A laser rangefinder looks out through the rear wall of a sealed pipe robot. Its window has to stand 15 mm off that wall, and this part carries it there.

All positions are from the window's centre, seen from behind:
- The wall's opening is 82 mm wide: round below, square above with 16 mm corners. The beam needs all of it.
- Four M4 threads in the wall stand on a 100 mm square. Their screws pass through the window's frame, the window and this part.
- The frame is 114 mm square. The acrylic window is 3 mm thick. Its frame rests on steel sleeves, and the window lies 0.2 mm clear of this part.
- A foam gasket, 3 mm thick when free and 2 mm when squeezed, must seal the window. The wall has its own gasket for the inner face.
- A round housing of 39 mm radius stands 109 mm to the right and 41 mm up.

Dusty air, wiped down. Three are needed a year.

This is a spacer with a sealing face, so flat plate suits it. I laser the outline and the opening from 15 mm 6061, mill the gasket's groove and drill the holes. Turning it from bar would waste most of the metal and still leave the square outline to mill.

The outline follows the frame at 114 mm square, which keeps it clear of the housing on the right. The opening repeats the wall's, so nothing cuts the beam.

Round the opening runs a groove 5 mm wide, behind a 2.5 mm land. It is 1.8 mm deep. With the window floating 0.2 mm above the face, the gasket is squeezed to exactly 2 mm, and the acrylic never touches metal here.

The four holes are 4.5 mm. They lie outside the groove, so no screw gives dust a way in. The part is anodised.

The part in CadQuery (millimetres):

```python
"""Range collar. Stands the rangefinder's window off the bulkhead."""

import cadquery as cq

CLEAR = {3: 3.4, 4: 4.5, 5: 5.5, 6: 6.6, 8: 9, 10: 11}

GASKET_SET = 2
PANE_LAND = 2.5
PANE_GROOVE_W = 5
PANE_FLOAT = 0.2
PANE_GROOVE = GASKET_SET - PANE_FLOAT
RANGE_FRAME = 114
RANGE_COLLAR_T = 15
RANGE_OPENING = 82
RANGE_SCREWS = (100, 100)


def range_opening(z=0):
    r = RANGE_OPENING / 2
    corner = 16
    return (
        cq.Workplane("XY", origin=(0, 0, z))
        .moveTo(-r, 0)
        .threePointArc((0, -r), (r, 0))
        .lineTo(r, r - corner)
        .tangentArcPoint((r - corner, r), relative=False)
        .lineTo(corner - r, r)
        .tangentArcPoint((-r, r - corner), relative=False)
        .close()
    )


def pane_band(z, depth):
    """The band round an opening that a pane seals on"""
    outer = range_opening(z).offset2D(PANE_LAND + PANE_GROOVE_W).extrude(depth)
    inner = range_opening(z).offset2D(PANE_LAND).extrude(depth)
    return outer.cut(inner)


collar = (
    cq.Workplane("XY")
    .box(RANGE_FRAME, RANGE_FRAME, RANGE_COLLAR_T, centered=(True, True, False))
    .edges("|Z")
    .fillet(3)
    .faces(">Z")
    .workplane(origin=(0, 0, RANGE_COLLAR_T))
    .rarray(*RANGE_SCREWS, 2, 2)
    .hole(CLEAR[4])
    .cut(range_opening().extrude(RANGE_COLLAR_T))
    .cut(pane_band(RANGE_COLLAR_T - PANE_GROOVE, PANE_GROOVE))
)

result = collar
```
